Cover the brake and wiring at the end of an outdoor motor, against hose water. Zero is the cap's rim, plus outward; x and y start at the motor's axis.

The rim presses on a rubber gasket, 83.2 to 89.4 mm across, squeezed from 2.5 to 2 mm. Two M4 posts at (±37, 0) end at 9.2 mm; a screwdriver must reach their screws, whose washers are 9 mm wide. Inside, a capacitor, 48 mm in x and 38 mm in y, is centred at (0, −8) and reaches 62.5 mm. A terminal strip on the +y side reaches a radius of 39.4 mm up to a height of 49 mm.

The cord leaves at (−14, 21) through an M16×1.5 gland with 8 mm of thread. An earth lead with an M4 ring tag ends inside, at (0, −32.5). Outside, stay within 98 mm diameter. 8,000 a year.

A deep, thin-walled pot with bosses suits die casting. A380 is stiff, but the cap then has to be earthed, which a plastic one would not. The wall is 2.3 mm, and the outside is 88.2 mm across at the rim, so the wall stands on the gasket. Inside, that clears the terminal strip by about 1.5 mm, draft included.

The cap is 71.5 mm high, which leaves room over the capacitor. Long screws from the end would have to pass the wiring. Instead, two channels run down the sides to ledges at 11.5 mm, and short M4 screws hold the cap there. The channels are 11 mm wide at the screws and flare outward for the screwdriver.

The end wall is thickened to 7 mm at the gland, so most of its thread engages. A 9.5 mm high boss, tapped M4, takes the earth lead and clears the capacitor by 1 mm. The rim is faced after casting to seal evenly.

The model, in CadQuery:

```python
"""Motor cap."""

import math
import cadquery as cq

M4_CLEAR = 4.5
COARSE = {3: 0.5, 4: 0.7, 5: 0.8, 8: 1.25}  # thread pitches
CAP_EARTH = (0, -32.5)
CAP_EARTH_H = 9.5
EARTH_THREAD = 7.8
CAP_D, CAP_L, CAP_DRAFT, CAP_EDGE_R, CAP_LEDGE, CAP_SCREW_X = 88.2, 71.5, 0.6, 5, 11.5, 37
CHANNEL_R, CHANNEL_FLARE, CHANNEL_BLEND, GROOVE_W, GROOVE_DEPTH = 5.5, 15, 5.5, 12, 3.5
FLUTE_ANGLE, FLUTE_R, FLUTE_DEPTH = 27, 5, 0.6
CAP_WALL = 2.3
GLAND_AT = (-14, 21)
GLAND_THREAD = 16
GLAND_WALL = 7
CAP_EARTH_Z = CAP_L - CAP_WALL - CAP_EARTH_H


def polar(r, degrees):
    return r * math.cos(math.radians(degrees)), r * math.sin(math.radians(degrees))


def slope(degrees):
    return math.tan(math.radians(degrees))


CAP_SCREWS = [(CAP_SCREW_X, 0), (-CAP_SCREW_X, 0)]


def boss(d, height, place, z):
    """A round boss that hangs down from the level z, with 3 degrees of draft."""
    return cq.Solid.makeCone(d / 2, d / 2 - height * slope(3), height, cq.Vector(*place, z), cq.Vector(0, 0, -1))


def tapped(d, depth, place, z=0):
    """A blind thread of that depth, with the drilled hole beyond it."""
    core, end = d / 2 - COARSE[d] / 2, depth + 2 * COARSE[d]
    return (
        cq.Workplane("XZ")
        .polyline([(0, 0), (d / 2, 0), (d / 2, depth), (core, depth), (core, end), (0, end + core / slope(70))])
        .close()
        .revolve(360, (0, 0, 0), (0, 1, 0))
        .translate((*place, z))
    )


def waist(r, channel, blend, z):
    """The outline on the level z: a circle with a flared channel at each screw."""
    # the blend's centre, measured along and across the channel's flared side
    across = channel + blend - CAP_SCREW_X * math.sin(math.radians(CHANNEL_FLARE))
    along = math.sqrt((r - blend) ** 2 - across**2)
    angle = CHANNEL_FLARE + math.degrees(math.atan2(across, along))
    cx, cy = polar(r - blend, angle)

    rx, ry = polar(r, angle)
    dx, dy = polar(blend, (angle + CHANNEL_FLARE - 90) / 2)
    mx, my = cx + dx, cy + dy
    dx, dy = polar(blend, CHANNEL_FLARE - 90)
    sx, sy = cx + dx, cy + dy
    dx, dy = polar(channel, 90 + CHANNEL_FLARE)
    tx, ty = CAP_SCREW_X + dx, dy
    inner = CAP_SCREW_X - channel

    return (
        cq.Workplane("XY", origin=(0, 0, z))
        .moveTo(rx, ry)
        .threePointArc((0, r), (-rx, ry))
        .threePointArc((-mx, my), (-sx, sy))
        .lineTo(-tx, ty)
        .threePointArc((-inner, 0), (-tx, -ty))
        .lineTo(-sx, -sy)
        .threePointArc((-mx, -my), (-rx, -ry))
        .threePointArc((0, -r), (rx, -ry))
        .threePointArc((mx, -my), (sx, -sy))
        .lineTo(tx, -ty)
        .threePointArc((inner, 0), (tx, ty))
        .lineTo(sx, sy)
        .threePointArc((mx, my), (rx, ry))
        .close()
        .val()
    )


def cap_body(wall, lean):
    """The cap's skin, or the room that lies one wall inside it."""
    r, ledge, top = CAP_D / 2 - wall, CAP_LEDGE - wall, CAP_L - wall
    waist_r, channel, blend = r - ledge * slope(lean), CHANNEL_R + wall, CHANNEL_BLEND - wall
    inset = (top - ledge) * slope(lean)
    upper = cq.Solid.makeLoft(
        [
            waist(waist_r, channel, blend, ledge),
            waist(waist_r - inset, channel + inset, blend - inset, top),
        ],
        True,
    )

    half, floor = GROOVE_W / 2 + 0.6 * wall, top - GROOVE_DEPTH
    points = [
        (-half + 1, floor),
        (half - 1, floor),
        (half + 1, top),
        (half + 5, top),
        (half + 5, top + 5),
        (-half - 5, top + 5),
        (-half - 5, top),
        (-half - 1, top),
    ]
    profile = (
        cq.Sketch()
        .polygon(points + points[:1])
        .vertices(cq.selectors.BoxSelector((-half - 2, floor - 1, -1), (half + 2, top + 1, 1)))
        .fillet(2)
    )
    groove = cq.Workplane("YZ").placeSketch(profile).extrude(r, both=True)

    return (
        cq.Workplane(obj=upper)
        .edges(">Z")
        .fillet(CAP_EDGE_R - wall)
        .union(cq.Workplane("XY").circle(r).extrude(ledge, taper=lean))
        .cut(groove)
    )


cap = cap_body(0, CAP_DRAFT).cut(cap_body(CAP_WALL, 1.1))

cap = cap.union(boss(GLAND_THREAD + 6, GLAND_WALL - 1, GLAND_AT, CAP_L - 1))
cap = cap.cut(cq.Workplane("XY", origin=(*GLAND_AT, CAP_L)).circle(GLAND_THREAD / 2).extrude(-GLAND_WALL))
cap = cap.cut(
    cq.Workplane("XY", origin=(0, 0, CAP_LEDGE)).pushPoints(CAP_SCREWS).circle(M4_CLEAR / 2).extrude(-CAP_WALL)
)
cap = cap.union(boss(9.6, CAP_EARTH_H, CAP_EARTH, CAP_L - CAP_WALL))  # for the earth lead
cap = cap.cut(tapped(4, EARTH_THREAD, CAP_EARTH, CAP_EARTH_Z))

# a shallow flute along each shoulder
flute = (
    cq.Workplane("XY")
    .cylinder(2 * CAP_L, FLUTE_R)
    .rotate((0, 0, 0), (0, 1, 0), -CAP_DRAFT)
    .translate((CAP_D / 2 + FLUTE_R - FLUTE_DEPTH, 0, 0))
)
for angle in (FLUTE_ANGLE, 180 - FLUTE_ANGLE):
    cap = cap.cut(flute.rotate((0, 0, 0), (0, 0, 1), angle))

result = cap
```
